The front of a drone's camera ball holds three windows and comes off to reach the cameras.

Datum: ball centre. The cameras look toward −y; x across, z up.

- Meet the rear shell at y −24. Its screw holes are at x 0, z ±58, for 2.2 × 6.5 tapping screws.
- Turn between yoke arms 82 apart, inside a radius of 72.
- Zoom window: 44 diameter, 2 thick, at x −7.5, z 2. The lens ends at y −56.
- Rangefinder window: 18 diameter, 2 thick, at x 28, z 2. Its lens ends at y −55.
- Thermal window: 66 × 20 with round ends, 2 thick, at x 0, z −40. The lens ends at y −36.
- Each window stands square to its lens.
- A camera plate, z −28 to −24 and 72 wide, slides in from the front up to y −23.8 and must not slide out.
- 25 m/s of air; 40 a year.

The three flat seats all face forward, so one set-up would mill them. But the hollow behind takes a second, and the pads that stop the camera plate are undercut. Sintered PA12 gives it all in one piece, painted white.

The cap is part of a sphere of radius 71, cut flat at 80 mm wide, so it has 1 mm to each arm. The wall is 2 mm.

The zoom and rangefinder windows share a thicker front wall, with seats at y −59. It is flat inside, at y −57, and round outside, so it is up to 12.5 mm thick beside the zoom window. The thermal seat is at y −39. This puts the glass 3 to 4 mm ahead of each lens. Every pocket is 0.15 mm larger than its glass all round, with a 2 mm ledge behind for the glue.

The thermal window therefore lies deep in the ball. Its hood opens outward at 8° so that the walls stay out of view.

Two screws hold the cap, with heads sunk to 2.5 mm from the joint. Pads at the joint stop the camera plate with 0.2 mm of play.

The model, in CadQuery:

```python
"""Ball cap."""

import cadquery as cq

FAR = 400  # reach of a cut that goes right through
BALL_R = 71
BALL_HALF = 40
BALL_WALL = 2
BALL_SPLIT = -24
CAP_SCREWS_Z = (58, -58)
CRADLE_Z, ZOOM_AT, RANGER_AT, THERMAL_AT = -24, (-7.5, 2), (28, 2), (0, -40)
WINDOW_SEATS, THERMAL_FLARE = (59, 59, 39), 8
CRADLE_T = 4


def ball_body(inset=0.0):
    slab = cq.Workplane().box(2 * (BALL_HALF - inset), 2 * FAR, 2 * FAR)
    return cq.Workplane("YZ").sphere(BALL_R - inset).intersect(slab)


def cap_screws(d, z0, z1):
    """Cylinders from z0 to z1 at the cap screws; z looks out."""
    return (
        cq.Workplane("XZ", origin=(0, BALL_SPLIT - 2.5, 0))
        .workplane(offset=z0)
        .pushPoints([(0, z) for z in CAP_SCREWS_Z])
        .circle(d / 2)
        .extrude(z1 - z0)
    )


def window(k, grow, z0, z1, flare=0):
    """The zoom, rangefinder or thermal window on its seat, square to its lens; z looks out."""
    x, z = (ZOOM_AT, RANGER_AT, THERMAL_AT)[k]
    pane = cq.Workplane("XZ", origin=(x, -WINDOW_SEATS[k], z)).workplane(offset=z0)
    if k < 2:
        pane = pane.circle((22, 9)[k] + grow)
    else:
        pane = pane.slot2D(66 + 2 * grow, 20 + 2 * grow)
    return pane.extrude(z1 - z0, taper=-flare)


front = cq.Workplane("XZ", origin=(0, 2 - WINDOW_SEATS[0], 0)).rect(2 * FAR, 2 * FAR).extrude(FAR)
# stops for the cradle
stops = (
    cq.Workplane("XZ")
    .pushPoints([(s * (32 + FAR) / 2, CRADLE_Z + (2.3 - CRADLE_T - 2.5) / 2) for s in (1, -1)])
    .rect(FAR - 32, CRADLE_T + 2.5 + 2.3)
    .extrude(6 - BALL_SPLIT)
)
room = (
    ball_body(BALL_WALL)
    .cut(front)
    .cut(window(2, 1.6, -2, 30, THERMAL_FLARE))
    .cut(cap_screws(8, -4, 30))
    .cut(stops)
)

behind = cq.Workplane("XZ", origin=(0, BALL_SPLIT, 0)).rect(2 * FAR, 2 * FAR).extrude(-FAR)
cap = ball_body().cut(room).cut(behind)
for k in range(3):
    cap = cap.cut(window(k, 0.15, 0, 20)).cut(window(k, -2, -2.5, 1))
cap = cap.cut(window(2, 0.15, 2, 32, THERMAL_FLARE))  # the hood stays out of the thermal camera's view
cap = cap.cut(cap_screws(2.5, -4, 30)).cut(cap_screws(4.8, 0, 30))

result = cap
```
